- Carries an encoder's glass disc on the rear end of a motor shaft.
- Datum: rear face of the shaft bearing's inner ring, with distances rearward.
- Shaft stub: 7.97 mm, ending at 5.3 mm, with an M3 thread in its end.
- A shim of 8 × 14 mm, chosen from 0.1 to 0.5 mm and nominally 0.3, lies on the inner ring. The hub must press on it and so clamp the ring.
- Disc: 31 mm outside, 10 mm bore, 1 mm thick, glued. Its front face belongs at 7.45 mm with the nominal shim, and it is centred on the turning shaft before the glue sets.
- A fixed part with a 19 mm bore surrounds the hub from 4.3 to 6.1 mm.
- Everything, screw head included, must end before 13 mm.
- Up to 5,000 rpm; 100,000 a year.

The disc's height and squareness depend on two faces: the one on the shim and the one under the glass. Both are turned, in 6061-T6, which cuts well and adds little inertia.

The hub is 9 mm long. Its 13.5 mm nose stands on the shim. The 8 mm bore ends 0.5 mm past the shaft's end, so the M3 screw pulls the hub onto the shim and never onto the shaft. With the thinnest shim 0.3 mm still remains.

A 17 mm flange, 1.5 mm thick, backs the glass and clears the fixed 19 mm bore by 1 mm a side. The disc slips over a 9.9 mm spigot, which leaves 0.1 mm of play for centring. The spigot is 1.85 mm long and stands 0.85 mm above the glass, so the screw head presses on metal only.

Nose and bore are turned first. The hub is then held by the nose to finish the disc's seat.

CAD program (CadQuery, mm):

```python
"""Disc hub. The brief's datum, the inner ring's rear face, lies at z = BEARING_END = -58.7; rearward is -z."""

import cadquery as cq

BRACKET_END = -58.5
CLEAR_M3 = 3.4
RETAINER_NIP = 0.2  # the rear bearing stands proud of its seat, so that the retainer clamps the narrowest ring, 0.12 under size
BEARING_END = BRACKET_END - RETAINER_NIP
STUB_D = 8
BASE_BACK = -64.8
DETECTOR = (8, 5, 1.5)
DETECTOR_SINK = 0.4
DISC_BORE = 10
DISC_GAP = 0.25
HUB_SHIM = (STUB_D, 14, 0.3)  # DIN 988, chosen from 0.1 to 0.5 in steps of 0.05 to set the gap between disc and detector
DETECTOR_FACE = BASE_BACK + DETECTOR_SINK - DETECTOR[2]
DISC_FRONT, HUB_FRONT = DETECTOR_FACE - DISC_GAP, BEARING_END - HUB_SHIM[2]
HUB_NOSE_D, HUB_FLANGE_D, HUB_FLOOR, HUB_END = 13.5, 17, -64.5, -68


def turned(profile):
    """Revolves (diameter, z) about z."""
    return cq.Workplane("XZ").polyline([(d / 2, z) for d, z in profile]).close().revolve(360, (0, 0, 0), (0, 1, 0))


def hub_profiles():
    """Outside and bore, each from the bearing rearward."""
    flange = DISC_FRONT + 1.5
    outside = [(HUB_NOSE_D, HUB_FRONT), (HUB_NOSE_D, flange), (HUB_FLANGE_D, flange), (HUB_FLANGE_D, DISC_FRONT), (DISC_BORE - 0.1, DISC_FRONT),
               (DISC_BORE - 0.1, HUB_END + 0.3), (DISC_BORE - 0.7, HUB_END)]
    return outside, [(STUB_D + 0.6, HUB_FRONT), (STUB_D, HUB_FRONT - 0.3), (STUB_D, HUB_FLOOR), (CLEAR_M3, HUB_FLOOR), (CLEAR_M3, HUB_END)]


outside, bore = hub_profiles()
hub = turned(outside + bore[::-1])

result = hub
```
